This cover closes a chip test socket, pressing 144 lead feet onto spring contacts that push back with 46 N, while the chip's 20 mm square top stays open to the air. With heights from the circuit board and distances from the middle, it lands on four bosses at 9.3 mm and must hold the tops of the feet at 6.9, over contact noses at 10.85; it has to clear teeth that end at 10.68 and corner guides that rise to 9.2, whose facing ends are 17.85 mm apart and can locate it. Four M2 x 6 screws on a 26 mm square need 3 mm of thread beneath it, the body below is a 28.4 mm square with corner lobes out to 34 mm, one of them marking pin 1, and 10,000 covers are wanted a year.

An open chip and pressed feet suggest a frame with four rails. I mould it in glass-filled PPS, which is stiff and insulates where it touches the leads.

The plate is 2 mm thick, so a 6 mm screw still engages 4 mm. Its plan follows the body, with one lobe left square for pin 1. The window is 21.5 mm square. The rails hang 2.4 mm below the landing face, from 9.3 to 6.9 mm, and both faces come from the same mould half, so the parting line can't change the pressing height.

With draft, each rail's inner face is 10.79 mm out at the tip: clear of the teeth and, with the cover centred, still over the nose's crest. The rails are 17.85 mm long at the root, and the draft on rails and guides leaves about 0.05 mm of play each way. They also stiffen the frame: under 11.5 N a side it sags about 0.02 mm, against roughly 0.1 for a bare plate. A 0.6 mm fillet strengthens their outer roots.

The part in CadQuery (millimetres):

```python
"""Cover. Z = 0 is its landing face, 9.3 mm above the circuit board."""

import cadquery as cq

LEADS, PITCH = 36, 0.5
LEAD_T = 0.15
LEAD_ROOM = 0.35  # the widest lead, with its tolerance of position
DRAFT = 1
LOBE_AT, LOBE_FLAT, LOBE_CLIP = 17, 4.8, 0.7
COMB_AT = 14.2
NECK_AT = COMB_AT - LOBE_FLAT
STOP_Z = 9.3
GUIDE_AT = ((LEADS - 1) * PITCH + LEAD_ROOM) / 2  # the guides' ends centre each row of leads
NOSE_Z = 7
DEFLECTION = 0.25
SCREW_GRID = 26
COVER_T, COVER_HOLE, COVER_EDGE, COVER_R = 2, 2.4, 0.4, 0.6
RAIL_AT, RAIL_W, RAIL_R = 10.75, 1.2, 0.05  # outside the bend of the shortest MS-026 foot
RAIL_L = 2 * GUIDE_AT  # the draft on rails and guides leaves the cover 0.05 of play each way
RAIL_Z = NOSE_Z - DEFLECTION + LEAD_T  # with no chip in, the rails still press the noses by 0.1


def outline():
    """The plan of base and cover. The lobe with a square corner marks pin 1."""
    shoulder = LOBE_AT - LOBE_FLAT
    clip = LOBE_AT - LOBE_CLIP
    points = []
    for turn in range(4):
        corner = [(LOBE_AT, LOBE_AT)] if turn == 1 else [(LOBE_AT, clip), (clip, LOBE_AT)]
        lobe = [(COMB_AT, NECK_AT), (LOBE_AT, shoulder), *corner,
                (shoulder, LOBE_AT), (NECK_AT, COMB_AT)]
        for _ in range(turn):
            lobe = [(-y, x) for x, y in lobe]
        points += lobe
    return points


# A frame whose four rails press the MS-026 lead feet onto the contacts
plan = outline()
opening = (
    cq.Workplane("XY")
    .placeSketch(cq.Sketch().rect(2 * RAIL_AT, 2 * RAIL_AT).vertices().fillet(COVER_R))
    .extrude(COVER_T, taper=-DRAFT)
)
rails = (
    cq.Workplane("XY")
    .workplane(invert=True)
    .polarArray(RAIL_AT + RAIL_W / 2, 0, 360, 4)
    .rect(RAIL_W, RAIL_L)
    .extrude(STOP_Z - RAIL_Z, taper=DRAFT)
)
cover = (
    cq.Workplane("XY")
    .polyline(plan)
    .close()
    .extrude(COVER_T, taper=DRAFT)
    .cut(opening)
    .faces(">Z")
    .edges()
    .chamfer(COVER_EDGE)
    .union(rails)
)

# The rails' inner edges at the feet, then their outer roots
cover = (
    cover.faces("<Z")
    .edges()
    .filter(lambda e: max(abs(e.Center().x), abs(e.Center().y)) < RAIL_AT + RAIL_W / 2
            and min(abs(e.Center().x), abs(e.Center().y)) < 0.01)
    .fillet(RAIL_R)
)
cover = (
    cover.edges()
    .filter(lambda e: abs(e.Center().z) < 0.01
            and abs(e.Center().Length - RAIL_AT - RAIL_W) < 0.01)
    .fillet(COVER_R)
)

result = (
    cover.faces(">Z")
    .workplane(origin=(0, 0, 0))
    .rarray(SCREW_GRID, SCREW_GRID, 2, 2)
    .hole(COVER_HOLE)
)
```
